Please design the underside plate of a 1:76 model bus. It keeps three loose axles in the ABS floor above. Coordinates are in mm: x from the centreline (left positive), y from the nose, z from the table.

- Floor: underside at z = 5.6, with 2 mm pegs, 1 mm long, at x = 0, y = 16, 39, 60, 114.8 and 134.7.
- Axles: slots open downward at y = 33, 108.8 and 128.7. Wheels need x beyond 12.2, 8.4 and 12.2, over 14.7 mm of length.
- Screws: 2 x 8, heads 3.8 across and 1.7 high, at y = 5.3 and 154.2. They must enter bosses at z = 8.3 by 6 mm. There the floor rises to z = 7.3 over rooms 6.6 wide.
- Body: inside x = ±15.4, y = 2 to 158.2, with round corners of 1.3 and a nose bowed to a radius of 69, foremost at x = 0; left door glass reaches in to 14.6 at y = 5 to 24 and 66 to 85.3.

Stay above z = 3. It carries rails and, when lifted, the wheel sets. 12,000 a year.

The plate has little to carry but must lie close against the slots along its whole length. I mould it in black ABS, which cements to the floor, as a 1 mm sheet with 1 mm ribs 1.4 mm deep below. They form a rim, seven cross ribs and two long rails, and end at z = 3.2.

A screw 8 mm long that enters the boss by 6 mm needs its head at z = 6.3. So the plate rises into a cup at each screw, up to the floor at 7.3. The cup has a 1 mm seat, a 2.4 mm hole and a 4.2 mm bore for the head, which ends just inside the plate.

The peg at y = 60 gets a round 2.2 mm hole and locates the plate. The other four stand in slots 3.2 mm long, with 0.6 mm of room each way for moulding scatter. Notches clear the wheels and the door glass. Ribs and cup bores all draw downward, so the tool needs no slides.

The part in CadQuery (millimetres):

```python
"""Base. A ribbed plate, with a cup for each screw's head."""

from math import copysign, sqrt
import cadquery as cq

LENGTH = 159.5
HALF = 16.75
BOW = 70
CORNER = 2.5
NOSE_EXTRA = 0.6
SCREW_HOLE = 2.4
HEAD_ROOM = 4.2
SCREWS = [(0, 5.3), (0, 154.2)]
BOSS_Z = 8.3
SCREW_SEAT = 6.3
PEG_D = 2
PLAY = 0.1
FLANGE = 0.8
DOORS = [14.25, 75.75]
DOOR_W = 17.5
AXLES = [33, 108.8, 128.7]
TYRE_D = 13
AXLE_Z = TYRE_D / 2
ARCH_R = 7
ARCH_LIP = 0.75
AXLE_D = 1.5
SLOT = AXLE_D + 0.2
WELL_X = [12.2, 8.4, 12.2]
SHEET = 1  # wall of the ABS mouldings
PEG_FLOAT = 0.5  # a long moulding is set by one round hole; its other pegs float so far each way in slots
SLOT_TOP = AXLE_Z + AXLE_D / 2 + 0.05  # the axles run in slots of the lower deck, which the base closes
DECK_Z = SLOT_TOP - SLOT
DECK_INSET, INSIDE, DOOR_NOTCH = 1.5, 14, 14.4
BASE_RIB, BASE_RIBS, CHASSIS_RAIL_X = 1.4, [9.5, 20, 50, 65, 80, 95, 140], 5  # depth; the ribs across; the two along
CUP_R, CUP_TOP = HEAD_ROOM / 2 + SHEET, BOSS_Z - SHEET  # each screw clamps a cup of the base, and over it a bridge of the lower deck
DECK_PEGS = [(0, 60), (0, 16)] + [(0, y + 6) for y in AXLES]  # cemented in the base, they keep the axle slots shut; the first locates it
SIDES = (1, -1)


def level(z):
    return cq.Workplane("XY", origin=(0, 0, z))


def plan(z, depth, inset=0, front=0):
    """The body's outline from above: a bowed nose and round corners."""
    x = HALF - inset
    y = front + BOW - sqrt((BOW - inset) ** 2 - x**2)
    return (
        level(z)
        .moveTo(x, y)
        .lineTo(x, LENGTH - inset)
        .lineTo(-x, LENGTH - inset)
        .lineTo(-x, y)
        .threePointArc((0, front + inset), (x, y))
        .close()
        .extrude(depth)
        .edges("|Z")
        .fillet(max(CORNER - inset, 0.3))
    )


def floor_plan(z, depth, inset=0):
    """The base's plate, notched for the doors and the wheels."""
    notches = [(DOOR_NOTCH, y, DOOR_W + 2 * (FLANGE + 0.3)) for y in [0] + DOORS]  # the first runs out at the nose
    notches += [(s * x, y, 2 * ARCH_R + ARCH_LIP) for y, x in zip(AXLES, WELL_X) for s in SIDES]
    plate = plan(z, depth, DECK_INSET + inset, front=NOSE_EXTRA)
    for x, y, length in notches:
        notch = (
            level(z)
            .center(copysign(HALF, x), y)
            .rect(2 * (HALF - abs(x) + inset), length + 2 * inset)
            .extrude(depth)
        )
        plate = plate.cut(notch)
    return plate


under, rib_z = DECK_Z - SHEET, DECK_Z - SHEET - BASE_RIB
first, *_, last = BASE_RIBS

plate = floor_plan(under, SHEET).cut(
    level(under)
    .pushPoints(DECK_PEGS[1:])
    .slot2D(2 * PEG_FLOAT + PEG_D + 2 * PLAY, PEG_D + 2 * PLAY, 90)
    .extrude(SHEET)
)

across = level(rib_z).pushPoints([(0, y) for y in BASE_RIBS]).rect(2 * INSIDE, SHEET).extrude(BASE_RIB)
along = (
    level(rib_z)
    .pushPoints([(s * CHASSIS_RAIL_X, LENGTH / 2) for s in SIDES])
    .rect(SHEET, LENGTH)
    .extrude(BASE_RIB)
)
ribs = (
    floor_plan(rib_z, BASE_RIB)
    .cut(floor_plan(rib_z, BASE_RIB, SHEET))
    .union(across)
    .union(along)
    .intersect(
        level(rib_z)
        .center(0, (first + last) / 2)
        .rect(2 * HALF, last - first + SHEET)
        .extrude(BASE_RIB)
    )
)

cup = cq.Solid.makeCone(CUP_R, CUP_R - PLAY, CUP_TOP - DECK_Z)
cups = level(DECK_Z).pushPoints(SCREWS).eachpoint(lambda place: cup.moved(place))

result = (
    plate.union(ribs)
    .union(cups)
    .cut(level(0).pushPoints(SCREWS).circle(HEAD_ROOM / 2).extrude(SCREW_SEAT))
    .cut(level(0).pushPoints(SCREWS).circle(SCREW_HOLE / 2).extrude(CUP_TOP))
    .cut(level(under).pushPoints(DECK_PEGS[:1]).circle(PEG_D / 2 + PLAY).extrude(SHEET))
)
```
